Close one end of a clear camera tube that works under 0.5 MPa of water. Datum is the tube's end face and axis. The tube is 100 mm outside; its sealing bore is 92, polished for 13 mm, then narrows to 90. Two O-rings 87 × 3 are chosen. Outside, a flat bracket rests on the cap 10.5 mm beyond the datum, with two M4 screws 24 mm behind the axis and 15.7 above and below it; they reach 8 mm in. Inside, a desiccant cartridge, 34 × 4, hangs on a central M3 × 10 screw. We pull a vacuum before each dive through a port for an M8 × 1 plug, whose head is 13.5 across and 3.5 high and should not stand out. A user must be able to prise the cap off with a 1.2 × 8 mm blade. We need 40 a year.

At this number the cap is turned from acetal bar, then drilled and tapped, and its two notches are milled with a 25 mm cutter from the spigot's side.

A 91.7 mm spigot, 12.5 long, stays within the polished bore. Its two grooves are 4 wide, with floors 2.45 below the tube's bore, which squeezes the cord by 18 %. The rim bears on the tube's end. The disc between is 15 mm thick: 1.25 × 0.5 × (48 ÷ 15)² = 6.4 MPa at its centre, and roughly double at the edge of the desiccant's hole, still modest for acetal.

That thickness also lets every screw hole be blind. The M4 holes are tapped 9 deep and leave about 3.6 mm under the drill's point. Only the test port goes through, 28 mm from the axis, in a 14 mm counterbore that sinks the plug's head flush.

The outside tapers from a 74 mm flat to a rounded rim. Two notches, 25° behind the top and bottom of the rim, 1.5 high and 3 deep, take the blade.

CAD program (build123d, mm):

```python
"""Port camera cap."""

import math
from build123d import *

def sin(degrees):
    return math.sin(math.radians(degrees))


def cos(degrees):
    return math.cos(math.radians(degrees))


def tan(degrees):
    return math.tan(math.radians(degrees))


PITCH = {2: 0.4, 3: 0.5, 4: 0.7, 6: 1, 8: 1, 10: 1.5, 12: 1}
DRILL_POINT = 118
GROOVE = {1.5: (2, 1.2), 2: (2.5, 1.6), 3: (4, 2.45)}  # O-ring cord: groove width, depth from the bore
EDGE = 0.4
NOTCH_D, NOTCH_H, NOTCH_DEPTH = 25, 1.5, 3  # pry notches for a 1.2 x 8 blade
PORT_THREAD = 8
PORT_HOLE = 8.1
TEST_HEAD_T, TEST_SEAT_D = 3.5, 14  # M8 x 1 plug of the vacuum test ports
SCREW_CIRCLE_R, RAIL_SCREW_ANGLE = 75.5, 12
RAIL_SCREW_Z = SCREW_CIRCLE_R * sin(RAIL_SCREW_ANGLE)
CAMERA_Y = -38
TUBE_D = 100
TUBE_SEAL_BORE = 92
LID_SPIGOT_D, LID_SPIGOT_L, LID_GROOVES, LID_HOLLOW_D, LID_FLOOR = 91.7, 12.5, (3.5, 9), 81, -4.5
LID_RIM, LID_RIM_R, LID_T, LID_FLAT_D, LID_PORT_R, LID_THREAD = 5.5, 3, 10.5, 74, 30, 9
LID_NOTCH_ANGLES, LID_TEST_R = (115, 245), 28
DESICCANT_THREAD = 7
BRACKET_SCREW_Y = 14
AXLE_PRESS_BORE = 3.97
AXLE_SEAT = 10
UP = (Align.CENTER, Align.CENTER, Align.MIN)
SIDES = (-1, 1)  # the M4 holes above and below the axis


def frame(origin, x, z):
    return Location(Plane(origin=origin, x_dir=x, z_dir=z))


def half_section(*corners):
    """The sketch of a turned piece, from (radius, z) corners."""
    with BuildSketch(Plane.XZ) as section:
        with BuildLine():
            Polyline(*corners, close=True)
        make_face()
    return section.sketch


def rim(piece, diameter, z):
    """The circular edge of that diameter at that height."""
    return [e for e in piece.edges().filter_by(GeomType.CIRCLE) if abs(2 * e.radius - diameter) < 1e-4 and abs(e.arc_center.Z - z) < 1e-4]


def groove(root_d, outer_d, middle, width):
    return half_section((root_d / 2, middle - width / 2), (outer_d / 2, middle - width / 2), (outer_d / 2, middle + width / 2), (root_d / 2, middle + width / 2))


def seal_groove(bore, cord, middle):
    width, depth = GROOVE[cord]
    return groove(bore - 2 * depth, bore, middle, width)


def notch_places(rim_d, angles):
    reach = (rim_d + NOTCH_D) / 2 - NOTCH_DEPTH
    return [(reach * cos(angle), reach * sin(angle)) for angle in angles]


def drilled_depth(thread, depth):
    return depth + 2 * PITCH[thread]


def blind_hole(d, depth, drill, drilled):
    """A tapped or reamed hole down -z, with its pilot and the drill's point."""
    point = drill / 2 / tan(DRILL_POINT / 2)
    with BuildPart() as hole:
        revolve(half_section((0, 1), (d / 2, 1), (d / 2, -depth), (drill / 2, -depth), (drill / 2, -drilled), (0, -drilled - point)), Axis.Z)
    return hole.part


def tapped_hole(thread, depth):
    return blind_hole(thread, depth, thread - PITCH[thread], drilled_depth(thread, depth))


LID_HOLES = [Pos(CAMERA_Y + BRACKET_SCREW_Y, k * RAIL_SCREW_Z, LID_T) for k in SIDES]
LID_INSIDE = frame((0, 0, LID_FLOOR), (1, 0, 0), (0, 0, -1))
LID_PORT, LID_TEST_PORT, LID_NOTCHES = Pos(0, -LID_PORT_R, LID_T), Pos(0, LID_TEST_R, LID_T), notch_places(TUBE_D, LID_NOTCH_ANGLES)
AXLE_HOLE = (AXLE_PRESS_BORE, AXLE_SEAT + 0.5, 3.8, AXLE_SEAT + 1.5)  # reamed size and depth, pilot size and depth
live = False

spigot, hollow = LID_SPIGOT_D / 2, LID_HOLLOW_D / 2
with BuildPart() as cap:
    revolve(half_section((0, LID_T), (LID_FLAT_D / 2, LID_T), (TUBE_D / 2, LID_RIM), (TUBE_D / 2, 0), (spigot, 0), (spigot, -LID_SPIGOT_L),
                         (hollow, -LID_SPIGOT_L), (hollow, LID_FLOOR), (0, LID_FLOOR)), Axis.Z)
    fillet(rim(cap, TUBE_D, LID_RIM), LID_RIM_R)
    chamfer(rim(cap, LID_SPIGOT_D, -LID_SPIGOT_L), EDGE)
    for z in LID_GROOVES:
        revolve(seal_groove(TUBE_SEAL_BORE, 3, -z), Axis.Z, mode=Mode.SUBTRACT)
    with Locations(*LID_HOLES):
        add(tapped_hole(4, LID_THREAD), mode=Mode.SUBTRACT)
    with Locations(*LID_NOTCHES):
        Cylinder(NOTCH_D / 2, NOTCH_H, align=UP, mode=Mode.SUBTRACT)
    if live:
        with Locations(LID_PORT):
            Hole(PORT_HOLE / 2)
    else:
        with Locations(LID_TEST_PORT):
            CounterBoreHole(PORT_THREAD / 2, TEST_SEAT_D / 2, TEST_HEAD_T)
    with Locations(LID_INSIDE):
        add(blind_hole(*AXLE_HOLE) if live else tapped_hole(3, DESICCANT_THREAD), mode=Mode.SUBTRACT)

result = cap.part
```
